The fixed body of a linear motor stage. Mm from its centre: x across, y along, z up from the granite.
- Granite inserts: M8 at x ±262.5, y ±125, ±250, ±375; M6 bolts at x ±270, y ±12.5, ±400, ±425.
- Rails, 23 wide: x ±205, z 34, M6 every 60 to y ±450, 2,000 N; one guides; blocks above z 40.
- Magnet track: x −100 to 58, z 16; M6: x −90, y 0, ±84, ±252, ±336, ±420; 8 mm dowels: x −84.1, y ±150, ±186, ±486; 2,830 N along y.
- Scale tape: x 150, z 34.
- Carriage underside: z 70. Dust bands to overlap: x ±246.5, z 67 up.
- End plates: y ±530, M6 at x/z 0/10, ±110/20, ±218/20, ±262/41; 10 kN outward.
- Chain tray: M4, x 280, z 18, y −240, 0, 240, 480; 3 mm pins, y −120, 360.
- Earth lead: M4, x 280, y −500, z 20.
- At x ±267: M8 lifting studs, y ±300; M6 transport brackets, y ±167.
- Laser dust; 60 a year; other parts use 90 of 160 kg.

Mass and straight rails decide this part. A milled trough of 6061 has a section of about 17,100 mm², which over 1.06 m gives 49 kg before pocketing. Steel would weigh 142 kg, and only 70 kg is left. Hollowing a plate this far lets it warp, so it is roughed, stress-relieved, finished and then anodised. The threads are masked for this: bare, they earth the base and bond the other metal parts to it.

The master rail lies against a shoulder at x −216.5. The other shoulder stands 0.5 mm clear of its rail, which can then be set parallel. Both are 4 mm high and stay 2 mm below the blocks.

The floor is 16 mm thick, as the track's height asks, and its M6 threads go right through.

A lip along each side rises to z 69.3. That leaves 0.7 mm under the carriage and overlaps the band by 2.3 mm. Outside the lip the wall stops at z 66.5, just below the band's edge.

Twelve 9.9 mm holes take the M8 bolts and twelve 6.6 mm holes the M6 bolts, with seats at z 27 sunk into the flanks.

CAD program (CadQuery, mm):

```python
"""Base."""

from math import radians, tan
import cadquery as cq


def quad(*points):
    """Each point in all four quadrants."""
    return sorted({(i * x, j * y) for x, y in points for i in (-1, 1) for j in (-1, 1)})


def row(n, pitch):
    """n places about zero."""
    return [(k - (n - 1) / 2) * pitch for k in range(n)]


PITCH = {3: 0.5, 4: 0.7, 5: 0.8, 6: 1, 8: 1.25}
CLEAR = {3: 3.4, 4: 4.5, 5: 5.5, 6: 6.6}
RAIL_TAP = 16
END_TAP = 14
M4_TAP = 10
DOWEL_D = 8
DOWEL_L = 20
DOWEL_DEPTH = DOWEL_L / 2
LENGTH = 1100
WIDTH = 560
EDGE = WIDTH / 2
END_T = 20
END_Y = LENGTH / 2 - END_T
END_SCREWS = [(0, 10)] + [(s * x, z) for x, z in ((110, 20), (218, 20), (262, 41)) for s in (-1, 1)]
FLANK_Z, FLANK_SLOPE, WALL_Z = 41, 40, 66.5
WALL_TOP_X = EDGE - (WALL_Z - FLANK_Z) / tan(radians(FLANK_SLOPE))
LIP_X, LIP_Z = 246.3, 69.3  # the lip that a band overlaps
FLOOR_Z, STEP_Z, DECK_Z, SHOULDER_Z = 16, 26, 34, 38
FLOOR_X, STEP_X, WALL_X = 102, 135, 236
SEAT_Z, BOLT_X, BOLT_D, BOLT_SEAT_D = 27, 262.5, 9.9, 22.2
BOLT_SLOTS, BOLT_WELLS = quad((BOLT_X, 125), (BOLT_X, 375)), quad((BOLT_X, 250))
BAY_X, BAY_W, BAY_R, BAY_YS = 260.5, 41, 6, row(3, 412.5)
BAY_HOLES = [(s * 270, y + dy) for s in (-1, 1) for y in BAY_YS for dy in row(2, 25)]
NICHE_W, NICHE_Z = 18, 44
BOND_Y, BOND_Z = -500, 20  # earth point on the far flank, clear of the moving leads; bare threads and screw seats bond the other pieces
NICHE_X = 267
LOCK_Y = 167
NICHES = {6: (quad((NICHE_X, LOCK_Y)), 12), 8: (quad((NICHE_X, 300)), 20)}  # threads for transport brackets and lifting studs
RAIL_X = 205
RAIL_W = 23
RAIL_YS = row(16, 60)
POLE, POLES, SECTIONS = 42, 8, 3
TRACK_X = -100
SPACER_W = 31.75
YOKE_HOLE_X = 10
SECTION_YS = row(SECTIONS, POLE * POLES)
TRACK_YS = row(3, 2 * POLE)
TRACK_SCREWS = [(TRACK_X + YOKE_HOLE_X, y + dy) for y in SECTION_YS for dy in TRACK_YS]
YOKE_DOWELS = [(SPACER_W / 2, y) for y in row(2, 300)]
TRACK_DOWELS = [(TRACK_X + x, y + dy) for y in SECTION_YS for x, dy in YOKE_DOWELS]
TRAY_Y = 120
TRAY_SCREWS, TRAY_PINS = ([(TRAY_Y + y, 18) for y in ys] for ys in (row(4, 240), row(2, 480)))
PIN_DEPTH = 4.5
PIN_TIGHT = 2.98


def core(m):
    """Tap drill."""
    return round(m - PITCH[m] + 0.01, 1)


def drilled(m, depth):
    """Depth of the tap drill under a blind thread."""
    return depth + 3 * PITCH[m]


def tapped(body, workplane, points, m, depth):
    """The body with blind threads at points of the workplane."""
    return (
        body.copyWorkplane(workplane)
        .pushPoints(points).hole(m, depth)
        .pushPoints(points).hole(core(m), drilled(m, depth))
    )


def level(z):
    """Horizontal workplane at height z."""
    return cq.Workplane("XY", origin=(0, 0, z))


def trough():
    """The base's inside section; the master rail at -x lies against its shoulder, the other is set to it."""
    def side(s, shoulder):
        return [(s * x, z) for x, z in ((FLOOR_X, FLOOR_Z), (FLOOR_X, STEP_Z), (STEP_X, STEP_Z), (STEP_X, DECK_Z), (shoulder, DECK_Z),
                                        (shoulder, SHOULDER_Z), (WALL_X, SHOULDER_Z), (WALL_X, LIP_Z))]
    return side(-1, RAIL_X + RAIL_W / 2)[::-1] + side(1, RAIL_X + RAIL_W / 2 + 0.5)


base = (
    cq.Workplane("XZ")
    .polyline([
        (-EDGE, 0), (EDGE, 0), (EDGE, FLANK_Z), (WALL_TOP_X, WALL_Z), (LIP_X, WALL_Z), (LIP_X, LIP_Z),
        *trough()[::-1],
        (-LIP_X, LIP_Z), (-LIP_X, WALL_Z), (-WALL_TOP_X, WALL_Z), (-EDGE, FLANK_Z),
    ])
    .close()
    .extrude(END_Y, both=True)
)

# seats of the mounting bolts
bay = cq.Sketch().rect(2 * (EDGE - BAY_X), BAY_W).vertices().fillet(BAY_R)
base = (
    base.copyWorkplane(level(SEAT_Z))
    .pushPoints([(x * 1.1, y) for x, y in BOLT_SLOTS])
    .slot2D(0.2 * BOLT_X + BOLT_SEAT_D, BOLT_SEAT_D)
    .cutBlind(WALL_Z)
    .pushPoints(BOLT_WELLS).circle(BOLT_SEAT_D / 2).cutBlind(WALL_Z)
    .pushPoints([(s * EDGE, y) for s in (-1, 1) for y in BAY_YS]).placeSketch(bay).cutBlind(WALL_Z)
    .pushPoints(BOLT_SLOTS + BOLT_WELLS).hole(BOLT_D)
    .pushPoints(BAY_HOLES).hole(CLEAR[6])
)

base = (
    base.copyWorkplane(level(NICHE_Z))
    .pushPoints([(x * 1.1, y) for x, y in NICHES[6][0] + NICHES[8][0]])
    .slot2D(0.2 * NICHE_X + NICHE_W, NICHE_W)
    .cutBlind(WALL_Z)
)
for m, (points, depth) in NICHES.items():
    base = tapped(base, level(NICHE_Z), points, m, depth)

base = tapped(base, level(DECK_Z), [(s * RAIL_X, y) for s in (-1, 1) for y in RAIL_YS], 6, RAIL_TAP)
base = (
    base.copyWorkplane(level(FLOOR_Z))
    .pushPoints(TRACK_SCREWS).hole(6)
    .pushPoints(TRACK_DOWELS).hole(DOWEL_D, DOWEL_DEPTH)
)

for s in (-1, 1):
    end = cq.Workplane(cq.Plane(origin=(0, s * END_Y, 0), xDir=(-s, 0, 0), normal=(0, s, 0)))
    base = tapped(base, end, END_SCREWS, 6, END_TAP)

flank = cq.Workplane("YZ", origin=(EDGE, 0, 0))
base = tapped(base, flank, [(BOND_Y, BOND_Z), *TRAY_SCREWS], 4, M4_TAP)
base = base.copyWorkplane(flank).pushPoints(TRAY_PINS).hole(PIN_TIGHT, PIN_DEPTH)

result = base
```
